Behind the bumper of a robot vacuum cleaner stand five infrared obstacle boards, and each needs a shroud that lets its emitter's light reach the receivers only by way of the room. With the origin at the board's hole for a 2.2 mm screw and x pointing outward, emitter and phototransistor sit 6.25 mm to either side and need 4 mm of width and height; the remote-control receiver between them needs 5 mm by 8 mm, and all three start at x = 4.5. The board ends at x = 14 and 9.5 mm to each side, a 1.6 mm peg at x = -4.2 stands 1.1 mm above it, the pressed bumper comes as near as x = 14.5, and 500,000 shrouds a year are needed in dry, dusty air without load.

The job is to block light, so this is an opaque black ABS moulding with a separate tunnel for each device. The outer tunnels are 4.4 mm wide and 4.6 mm high, the middle one 5.9 by 8.6 mm, with 1.1 mm walls between them. All three are open below, where the board closes them, and in front.

The roof follows the devices: 5.7 mm high at the sides and 9.7 mm in the middle. The front face leans back 5 degrees, because the mould's halves shut on each other across the openings and would scuff on an upright face.

Behind the tunnels a foot 5.2 mm wide and 1.1 mm thick takes the board's own screw, so no extra fastener is needed. A 1.7 mm hole over the peg stops the shroud from turning. The front ends at the board's edge, 0.5 mm short of the pressed bumper.

The model, in CadQuery:

```python
"""Sensor shroud."""

import math
import cadquery as cq

DRAFT = 0.6
SHUT = 5
SMALL_CLEAR = 2.4
HEIGHT = 70
EYE_PEG = (-4.2, 0)
EYE_PEG_D = 1.6
EYE_APART, SHROUD_X, SHROUD_T = 6.25, 2.7, 1.1
TUNNEL_H = (4.6, 8.6)  # over emitter and phototransistor, and over the receiver between them
EYE_BOARD = (-9, 14, -9.5, 9.5)


def lean(height, draft=DRAFT):
    return height * math.tan(math.radians(draft))


FAR = 170  # well beyond the part


def across(points):
    """A side-view profile, in (x, z), drawn across the whole part."""
    return cq.Workplane("XZ").polyline(points).close().extrude(FAR, both=True)


def ahead_of(x):
    """Leans the front of a sensor's hood back from its foot, where the mould's halves shut across its openings."""
    return across([(x, 0), (x + 2, 0), (x + 2, HEIGHT), (x - lean(HEIGHT, SHUT), HEIGHT)])


def tunnel(y, width, height):
    """The room for one sensor, with rounded edges at its top."""
    back, front = SHROUD_X + SHROUD_T, EYE_BOARD[1] + 1
    plan = cq.Sketch().rect(front - back, width).vertices().fillet(0.7)
    return (
        cq.Workplane("XY", origin=((back + front) / 2, y, 0))
        .placeSketch(plan)
        .extrude(height, taper=DRAFT)
        .faces(">Z")
        .edges()
        .fillet(SHROUD_T / 2)
    )


front, half, middle, tail = EYE_BOARD[1], EYE_BOARD[3], EYE_APART - 2.2, EYE_PEG[0] - 1.7
(low, high), inside, outside = (h + SHROUD_T for h in TUNNEL_H), SHROUD_T / 2, 1.5 * SHROUD_T
flank = [(half, 0), (half - lean(low), low), (middle - lean(low), low), (middle - lean(high), high)]

hood = (
    cq.Workplane("YZ", origin=(tail, 0, 0))
    .polyline([*flank, *[(-y, z) for y, z in reversed(flank)]])
    .close()
    .extrude(front - tail)
)
hood = (
    hood.edges("|X")
    .filter(lambda e: e.Center().z > high - 0.01 or (e.Center().z > 1 and abs(e.Center().y) > half - 1))
    .fillet(outside)
)
hood = (
    hood.edges("|X")
    .filter(lambda e: abs(e.Center().z - low) < 0.01 and abs(e.Center().y) < middle)
    .fillet(inside)
)

behind = (
    across(
        [
            (tail, SHROUD_T),
            (SHROUD_X + lean(SHROUD_T), SHROUD_T),
            (SHROUD_X + lean(high + 1), high + 1),
            (tail, high + 1),
        ]
    )
    .edges("|Y")
    .edges("<Z")
    .edges(">X")
    .fillet(inside)
)

# leaves a foot for the screw and the peg
grow = lean(2 * SHROUD_T)
x0, x1, y0, y1 = tail - 1, SHROUD_X, 2.6, half + 1
beside_foot = (
    cq.Workplane("YX", origin=(0, 0, 2 * SHROUD_T))  # sketched in (y, x), drawn downward
    .pushPoints([(side * (y0 + y1) / 2, (x0 + x1) / 2) for side in (-1, 1)])
    .rect(y1 - y0 + 2 * grow, x1 - x0 + 2 * grow)
    .extrude(2 * SHROUD_T, taper=DRAFT)
)

shroud = hood.cut(behind).cut(ahead_of(front)).cut(beside_foot)
for y in (-EYE_APART, EYE_APART):
    shroud = shroud.cut(tunnel(y, 2 * 2.2, TUNNEL_H[0]))
shroud = shroud.cut(tunnel(0, 2 * (middle - SHROUD_T), TUNNEL_H[1]))
shroud = shroud.cut(cq.Workplane("XY").circle(SMALL_CLEAR / 2).extrude(SHROUD_T))
shroud = shroud.cut(cq.Workplane("XY").center(*EYE_PEG).circle((EYE_PEG_D + 0.1) / 2).extrude(SHROUD_T))

result = shroud
```
